A drone's fuselage is cut open underneath for its payload, so two beams, one each side, must carry the nose past the opening. Datum: nose tip; x aft, y right, z up from the ground; millimetres.

Requirements:
- Stand at y 71, against the inside of the shell.
- Cross 3 mm frames at x 363 (slot open from below up to z 219) and x 626 (slot up to z 211).
- Locate the wing deck, z 219–222, and a sill's tab, 3 thick and 30 wide, at x 496, z 193. A radio tray butts against the inner face behind x 627.
- Let fingers turn 20 mm knobs at x 425 and 550, y 58, z 161–169.
- Carry 5.2 kg of batteries centred at x 262, at 3 g; the wing holds the fuselage at x 425 and 550.
- 400 a year, indoors in a dry fuselage.

A flat 3 mm plywood beam, cut by laser, does the job and brings its own joints. It starts at x 240, beside the batteries, and follows the shell until the fuselage narrows in to meet it.

Three 30 mm tenons enter the deck. A notch 8 mm deep laps the rear frame, and a slot takes the sill's tab. Two windows, 60 mm wide and 49 mm high, stand beside the knobs, and their 16 mm corners avoid sharp notches.

The batteries give 5.2 × 9.81 × 3 × 0.163 = 25 N m at x 425, or 12.5 N m per beam. The strips above and below the front window are 24 and about 21 mm high and 71 mm apart, so each carries 176 N, or 2.8 MPa at most. Shear across the window adds about 5 MPa. Plywood takes that easily, so I also open a window ahead of the front frame and a small one between the two big ones.

CAD program (build123d, mm):

```python
"""Keel beam. Carries the bending of nose and tail across the belly opening; fingers reach the wing screws through its two big windows.
Drawn lying flat: x runs aft from the nose tip, y is the height above the ground, and z = 0 is the middle of the thickness, which stands 71 mm from the fuselage's centre line."""

import math
from functools import cache
from build123d import *

HULL_WALL = 1.0
PLY = 3
GLUE = 0.12
DRAFT = 1.5
THRUST_Z, CONE_R, CONE_END = 230, 25, 1318
NOSE_Z = 152
FUSELAGE = (
    (2, 11, 141, 163, NOSE_Z, 2, 2),
    (5, 17, 135, 169, NOSE_Z, 2, 2),
    (13, 27, 123, 186, 153, 2, 2),
    (30, 40, 109, 207, 156, 2, 2.1),
    (65, 55, 98, 230, 162, 2, 2.3),
    (130, 71, 91, 256, 173, 2, 2.5),
    (240, 83, 86, 280, 188, 2, 2.7),
    (370, 87, 85, 291, 197, 2, 2.7),
    (500, 86, 87, 290, 198, 2, 2.7),
    (625, 79, 93, 286, 199, 2, 2.7),
    (750, 67, 106, 280, 201, 2, 2.5),
    (875, 53, 131, 272, 207, 2, 2.3),
    (1000, 40, 161, 265, 217, 2, 2.1),
    (1100, 32, 182, 260, 224, 2, 2),
    (1200, 27, 197, 257, 229, 2, 2),
    *((x, CONE_R, THRUST_Z - CONE_R, THRUST_Z + CONE_R, THRUST_Z, 2, 2) for x in (1280, 1300, CONE_END + 2)),
)
BELLY_X = (363, 626)
BELLY_Z = 193
CATCH_X = 496
MOUNT_X = (425, 550)
MOUNT_Z = 222
FRAME_X = (88, BELLY_X[0] - PLY / 2, BELLY_X[1] - PLY / 2, 905, 1040)
TAB = 30
KEEL_X, KEEL_Y, KEEL_LAP, KEEL_TENONS = 240, 71, 8, (392, 487, 583)
CUT = Mode.SUBTRACT


def about(middle, size):
    return middle - size / 2, middle + size / 2


def window(x, y, radius=0, mode=CUT):
    """A rectangle between the given limits."""
    with Locations((sum(x) / 2, sum(y) / 2)):
        if radius:
            RectangleRounded(x[1] - x[0], y[1] - y[0], radius, mode=mode)
        else:
            Rectangle(x[1] - x[0], y[1] - y[0], mode=mode)


def plate(sketch, thickness):
    """A flat piece, half of it on each side of its sketch."""
    with BuildPart() as flat:
        extrude(sketch.sketch.moved(Pos(0, 0, -thickness / 2)), thickness, dir=(0, 0, 1))
    return flat.part


def eased(rows, count):
    """More rows, on curves that pass through the given ones without overshooting; they lie closer where the given ones do."""
    steps = [math.hypot(b[0] - a[0], max(abs(v - u) for u, v in zip(a[1:4], b[1:4]))) for a, b in zip(rows, rows[1:])]
    rates = [[(v - u) / h for u, v in zip(a, b)] for a, b, h in zip(rows, rows[1:], steps)]
    slopes = [rates[0], *([2 * p * q / (p + q) if p * q > 0 else 0 for p, q in zip(a, b)] for a, b in zip(rates, rates[1:])), rates[-1]]
    shares, out = [h ** 0.4 for h in steps], []
    for i in range(count):
        s, k = i * sum(shares) / (count - 1), 0
        while k < len(steps) - 1 and s > shares[k]:
            s, k = s - shares[k], k + 1
        t, h = s / shares[k], steps[k]
        out.append([(1 + 2 * t) * (1 - t) ** 2 * a + t * (1 - t) ** 2 * h * p + t * t * (3 - 2 * t) * b + t * t * (t - 1) * h * q
                    for a, b, p, q in zip(rows[k], rows[k + 1], slopes[k], slopes[k + 1])])
    return out


def ring(x, half, keel, crown, mid, above, below):
    """A section across x: two superellipse halves; a flat-sided one leans in from the widest line by the draft."""
    edges = []
    for side, high, n in ((-1, mid - keel, below), (1, crown - mid, above)):
        lean, points = high * math.tan(math.radians(DRAFT)) * math.tanh(4 * (n - 2) ** 2), []
        for k in range(13):
            c, s = math.cos(k * math.pi / 12), math.sin(k * math.pi / 12)
            r = (abs(c) ** n + abs(s) ** n) ** (-1 / n)
            points.append(Vector(x, side * (half - lean * r * s) * r * c, mid + side * high * r * s))
        ends = [Vector(0, -lean, up * high) * (side * math.pi / 12) for up in (1, -1)]
        edges.append(Edge.make_spline(points, ends, parameters=list(range(13)), scale=False))
    return Wire(edges)


def lofted(rows, depth):
    """The solid through the rows, so deep under their surface."""
    rings = []
    for k, (x, half, keel, crown, *rest) in enumerate(rows):
        a, b = rows[max(k - 1, 0)], rows[min(k + 1, len(rows) - 1)]
        wide, low, high = ((b[i] - a[i]) / (b[0] - a[0]) for i in (1, 2, 3))
        shift = depth * wide / math.hypot(1, wide)
        rings.append(ring(x + shift, half - depth / math.hypot(1, wide), keel + low * shift + depth * math.hypot(1, low),
                          crown + high * shift - depth * math.hypot(1, high), *rest))
    return Solid.make_loft(rings)


@cache
def hull(depth=0):
    return lofted(eased(FUSELAGE, 44), depth)


def slice_of(body, plane):
    """The body's section in the plane's own coordinates."""
    return plane.to_local_coords((body & Face.make_rect(4000, 4000, plane)).faces()[0])


def lining():
    return hull(HULL_WALL + GLUE)


top = MOUNT_Z - PLY
with BuildSketch() as flat:
    add(slice_of(lining(), Plane.XZ.offset(-KEEL_Y - PLY / 2)))
    window((0, KEEL_X), (0, 300))
    window((FRAME_X[1] - 0.1, 700), (top, 300))
    window(about(FRAME_X[2] + PLY / 2, PLY + 0.2), (top - KEEL_LAP, top))
    for x in KEEL_TENONS:
        window(about(x, TAB), (top, MOUNT_Z), mode=Mode.ADD)
    for x in MOUNT_X:
        window(about(x, 60), (146, BELLY_Z + 2), 16)
    window((KEEL_X + 14, FRAME_X[1] - 20), (146, top - 10), 16)
    window(about(sum(MOUNT_X) / 2, 28), (146, BELLY_Z - 14), 13)
    window(about(CATCH_X, TAB + 0.2), about(BELLY_Z, PLY + 0.2))

result = plate(flat, PLY)
```
